The gear case of a car's rear axle bolts to a flat, oil-tight face at the front of a pressed steel centre. This part provides that face. Positions are from the axle line and the centre's middle.

- The gear case's gasket face is 46.5 mm ahead.
- The centre's trimmed edge is 32 mm ahead, inside an oval cut of 141.2 mm radius with its centres 12 mm to each side.
- Ten bought 3/8-24 studs with 10.58 mm knurls, pressed in from behind, at (0, ±128), (±81, ±108) and (±132, ±41) mm.
- A ring gear 228.6 mm across and 30 mm wide must pass through, 36 mm left of the middle.
- The case turns against the face with 6,000 N m about the axle line.
- The face must be flat once everything is welded.
- 1,500 a year.

Edge and gasket face are 14.5 mm apart, so the ring is laser-cut from 15 mm S355 plate. It is welded on first, and the face is then ground flat, which removes the half millimetre and the weld's distortion with it.

The outline is an oval of 141 mm radius, 306 x 282 mm, and drops into the centre's cut with 0.2 mm of play. The opening is a 248 mm circle cut off at 235 mm high. A slot 44 mm wide, also 235 mm high, is added where the gear enters, which leaves it 3.2 mm above and below.

The top or bottom stud is pulled hardest, with 6,000,000 x 128 / 86,148 = 8.9 kN. Its 10.5 mm hole keeps 5.2 mm of steel to the opening and 7.7 mm to the outer edge. The knurls bite by only 0.08 mm, which a laser cannot hold in 15 mm plate, so the ten holes are drilled and reamed to 10.5 mm. They open into the oil, so the studs are pressed in with sealant.

The part in CadQuery (millimetres):

```python
"""Mounting ring. z = 0 is its back, 32 mm ahead of the axle line; +z is the car's front, +x its right and +y down."""

import cadquery as cq

SHELL_R = 141
RING_T = 14.5
RING_OVAL_X = 12
RING_OPENING_R = 124
CASE_STUDS = [(x, s * z) for x, z in ((0, 128), (81, 108), (-81, 108), (132, 41), (-132, 41)) for s in (1, -1)]
CASE_STUD_HOLE = 10.5
GEAR_X, GEAR_WAY = -36, (44, 235)  # the way in for the 228.6 mm ring gear

gear_way = (
    cq.Workplane("XY")
    .center(GEAR_X, 0)
    .rect(*GEAR_WAY)
    .extrude(RING_T)
    .edges("|Z")
    .fillet(4)
)
opening = (
    cq.Workplane("XY")
    .circle(RING_OPENING_R)
    .extrude(RING_T)
    .intersect(cq.Workplane("XY").rect(2 * RING_OPENING_R, GEAR_WAY[1]).extrude(RING_T))
    .union(gear_way)
)

ring = (
    cq.Workplane("XY")
    .slot2D(2 * RING_OVAL_X + 2 * SHELL_R, 2 * SHELL_R)
    .extrude(RING_T)
    .cut(opening)
    .faces(">Z")
    .workplane(origin=(0, 0, 0))
    .pushPoints(CASE_STUDS)
    .hole(CASE_STUD_HOLE)
)

result = ring
```
